Please draw the upper deck of a drone's tail box. It ties two keels together, steadies the tail fin's post and holds the throttle servo.

Datum: centre line x 0, port positive; y from the firewall's front face, forward positive.

- Keels: inner faces 94 mm apart, 6 mm thick, with slots 24.2 × 6.2 mm centred at y 29 and 139.
- Fin post: a 12 mm carbon tube, upright, at y 134. A sideways landing can press it on the deck with 340 N.
- Throttle servo: it hangs below on its bracket and must lift out upward with it. The two need 52 mm in y about y 74, and x -6 to 27. The bracket's two 2.9 mm tapping screws enter from above at x 25, y 35 and 113.
- Tail cover: two M4 screws from above at x ±24, y 22, undone at every service.

Oil and petrol may reach it. Sixty a year.

Plywood of 6 mm fills the keels' slots and gives the post enough to lean on: 340 / (12 × 6) = 4.7 MPa. It is laser cut in birch and varnished against fuel.

The deck is 94 mm wide between the keels and 164 mm long, with two pairs of tabs that pass through them, 106 mm over all. The post's hole has 0.2 mm of play for glue.

A 60 mm square window at y 74 lets the servo out, with 4 mm to spare at each end. It leaves a 17 mm strip along each keel, so the deck still ties the two together past the opening.

Tapping screws hold the bracket, since it seldom moves; their 2.3 mm pilots are drilled, because they are much narrower than the plate is thick. The cover comes off at every service, and wood threads would wear out. Its screws get steel T-nuts from below, in 5.5 mm holes.

The part in CadQuery (millimetres):

```python
"""Tail deck. x runs to port, y aft from the fuselage's nose (the firewall's front face is at 1634), z up from the deck's underside."""

import cadquery as cq

THICK_PLY = 6
PLAY = 0.2  # the fin post in its hole
PILOT = 2.3
T_NUT_D = 5.5
FIREWALL_Y = 1637
KEEL_X = 50
DECK_FRONT = 1470
DECK_TABS = (1495, 1605)
DECK_TAB, DECK_WINDOW = 24, 60
COVER_REAR_SCREWS = [(side * 24, 1612, 430) for side in (1, -1)]  # x, y, and the heads' height above the ground, unused here
POST_Y = 1500
POST = 12
SERVO = (34, 30, 12)
BRACKET_SCREWS = 78
THROTTLE_SERVO_X = 19
THROTTLE_SERVO_Y = 1560
BRACKET_SPOTS = [(THROTTLE_SERVO_X + SERVO[2] / 2, THROTTLE_SERVO_Y + side * BRACKET_SCREWS / 2) for side in (1, -1)]
INSIDE_KEELS, OVER_KEELS = 2 * KEEL_X - THICK_PLY, 2 * KEEL_X + THICK_PLY

rear = FIREWALL_Y - THICK_PLY / 2
window = (
    cq.Workplane("XY")
    .moveTo(0, THROTTLE_SERVO_Y)
    .rect(DECK_WINDOW, DECK_WINDOW)
    .extrude(THICK_PLY)
    .edges("|Z")
    .fillet(4)
)
deck = (
    cq.Workplane("XY")
    .moveTo(0, (DECK_FRONT + rear) / 2)
    .rect(INSIDE_KEELS, rear - DECK_FRONT)
    .extrude(THICK_PLY)
    .pushPoints([(0, y) for y in DECK_TABS])
    .rect(OVER_KEELS, DECK_TAB)
    .extrude(THICK_PLY)
    .pushPoints([(0, POST_Y)])
    .circle((POST + PLAY) / 2)
    .cutBlind(THICK_PLY)
    .cut(window)
    .pushPoints(BRACKET_SPOTS)
    .circle(PILOT / 2)
    .cutBlind(THICK_PLY)
    .pushPoints([spot[:2] for spot in COVER_REAR_SCREWS])
    .circle(T_NUT_D / 2)
    .cutBlind(THICK_PLY)
)

result = deck
```
